Robot cables rise through a fixed steel sleeve on the first axis and twist in it by 170° each way, all day. Design the part that keeps them off the steel.

Take z = 0 at the reducer's seat on the base, z up, all on the axis. The steel sleeve has a 27 mm bore and runs from z = −4 to z = 86, with a sharp upper edge. Under its flange the base has a recess 42 mm across from z = −4 to −6, then a 36 mm hole down to z = −19, which opens into the base. A rubber bung that turns with the robot begins at z = 88.

The cables are one bundle of 11 mm and two of 6 mm. Below the hole they spread sideways into a loose coil. It is dry there, and no grease may be needed. We need 1,000 a year.

Cables that rub while twisting need a smooth, slippery wall and no edge to bend over. Acetal runs dry against cable sleeving and turns cleanly from rod.

The tube is 26.8 outside and 24 inside. That wall of 1.4 mm takes little from the steel sleeve's bore. It ends at z = 86.5, so it covers the sharp steel edge by 0.5 mm and stays 1.5 mm below the turning bung. The bore's upper edge is chamfered.

A flange 41.6 across and 2 thick fills the recess. The steel sleeve's flange traps it there, so it needs no screws.

Below the flange the body grows to 35.6 mm, which gives enough material for a bell mouth. The bore opens from 24 to 35.2 over the last 11 mm on a rounded curve, and ends 1 mm below the hole. The cables therefore turn outward over a curve and never touch the iron edge. The main curve, of 14 mm radius, stops at 45°. Alone it would meet the flat end in a sharp corner, 34 mm across, and a cable that leaves flatter than that would bend over it. So this corner is rounded to 1.5 mm, which leads the cable on round to the flat end. The rounding takes 0.6 mm of the 0.8 mm rim.

The part in build123d (millimetres):

```python
"""Sleeve liner."""

from collections import namedtuple
from build123d import *

Z = Vector(0, 0, 1)
Seat = namedtuple("Seat", "name way at d depth")  # a bore, H7, with a lead-in
LEAD = 0.5  # lead-in chamfer
CARRIER_Z = 100
SLEEVE_BORE = 27
SLEEVE_L = 86
SLEEVE_FLANGE_T = 4
LINER_BORE, LINER_FLANGE, LINER_FLANGE_T, LINER_FLARE, LINER_BEND, LINER_RIM = 24, 42, 2, 5, 14, 1.5  # keeps the harness off the steel, and ends below in a bell mouth with a rounded rim
BASE_ROOF = 81
LINER_SEAT = Seat("liner seat", Z, Z * (CARRIER_Z - SLEEVE_FLANGE_T), LINER_FLANGE, LINER_FLANGE_T)
BASE_PASSAGE = Seat("cable way", Z, LINER_SEAT.at - Z * LINER_FLANGE_T, 36, LINER_SEAT.at.Z - LINER_FLANGE_T - BASE_ROOF)


def turned(*points, mode=Mode.ADD):
    """A body of revolution about z from its (radius, z) corners; a third number rounds a corner."""
    half = Face(Wire.make_polygon([(r, 0, z) for r, z, *_ in points]))
    for r, z, blend in (corner for corner in points if len(corner) == 3):
        half = half.fillet_2d(blend, half.vertices().sort_by_distance((r, 0, z))[:1])
    revolve(half, Axis.Z, mode=mode)


LINER_TOP, LINER_END, LINER_SEAT_Z = SLEEVE_L + 0.5, BASE_ROOF - CARRIER_Z - 1, -SLEEVE_FLANGE_T - LINER_FLANGE_T  # z = 0 at the reducer's seat, which lies CARRIER_Z above the base's underside
LINER_TUBE = [(SLEEVE_BORE / 2 - 0.1, LINER_TOP), (SLEEVE_BORE / 2 - 0.1, -SLEEVE_FLANGE_T), (LINER_FLANGE / 2 - 0.2, -SLEEVE_FLANGE_T)]
LINER_BELL = [(BASE_PASSAGE.d / 2 - 0.2, LINER_END), (BASE_PASSAGE.d / 2 - 0.2, LINER_SEAT_Z), (LINER_FLANGE / 2 - 0.2, LINER_SEAT_Z)]
LINER_MOUTH = [(LINER_BORE / 2 + LINER_FLARE, LINER_END, LINER_RIM), (LINER_BORE / 2, LINER_END + LINER_FLARE, LINER_BEND)]

r = LINER_BORE / 2
with BuildPart() as liner:
    turned(*LINER_TUBE, *LINER_BELL[::-1], *LINER_MOUTH, (r, LINER_TOP - 3 * LEAD), (r + LEAD, LINER_TOP))

result = liner.part
```
